Cushion the outer ankle bone against the metal side plate of an ankle brace. The plate's flat face, measured from the hinge axis, is 58 mm wide and centred on it, reaches from 2 mm below the axis to 35 mm below, where it bends in toward the heel, and holds two flush nut heads of 10.5 mm, 18 mm fore and aft and 11.5 mm down; a 10 mm bolt head at the axis ends 0.5 mm under that face. The bone lies 38 mm out from the middle of the heel and the plate's face 45 mm, so 7 mm is free. It is pressed and rubbed at every step, in sweat, and 100 a year are wanted.

Seven millimetres are free between plate and bone, so 5 mm of foam leaves 2 mm for a sock and for wearers who differ.

The pad is cut from flat sheet and needs no forming, because it stops at 35 mm below the hinge, before the plate bends in toward the heel. It spans from 35 mm behind the axis to 29 mm ahead, and has no holes: it runs unbroken over both nut heads, so that neither can be felt. Its top edge is an arc that rises to 2 mm above the axis, over the plate's upper edge and part of the bolt head. All corners are rounded at 2 mm or more, so that they don't catch the sock and peel.

The part in FreeCAD (millimetres):

```python
"""Ankle pad."""

import FreeCAD as App
import Part
from FreeCAD import Vector

ANKLE_PAD_T, ANKLE_PAD_REAR, ANKLE_PAD_FRONT = 5, -35, 29
ANKLE_PAD_FLOOR, ANKLE_PAD_SHOULDER, ANKLE_PAD_TOP = -35, -4, 2


def ankle_pad_outline():
    rear = Vector(ANKLE_PAD_REAR, ANKLE_PAD_SHOULDER, 0)
    front = Vector(ANKLE_PAD_FRONT, ANKLE_PAD_SHOULDER, 0)
    sides = Part.makePolygon([
        rear,
        Vector(ANKLE_PAD_REAR, ANKLE_PAD_FLOOR, 0),
        Vector(ANKLE_PAD_FRONT, ANKLE_PAD_FLOOR, 0),
        front,
    ])
    crown = Vector((ANKLE_PAD_REAR + ANKLE_PAD_FRONT) / 2, ANKLE_PAD_TOP, 0)
    top = Part.Arc(front, crown, rear).toShape()
    return Part.Face(Part.Wire(sides.Edges + [top]))


part = ankle_pad_outline().extrude(Vector(0, 0, ANKLE_PAD_T))
corners = [e for e in part.Edges if e.BoundBox.ZLength > ANKLE_PAD_T / 2]
result = part.makeFillet(2, corners)

Part.show(result)
```
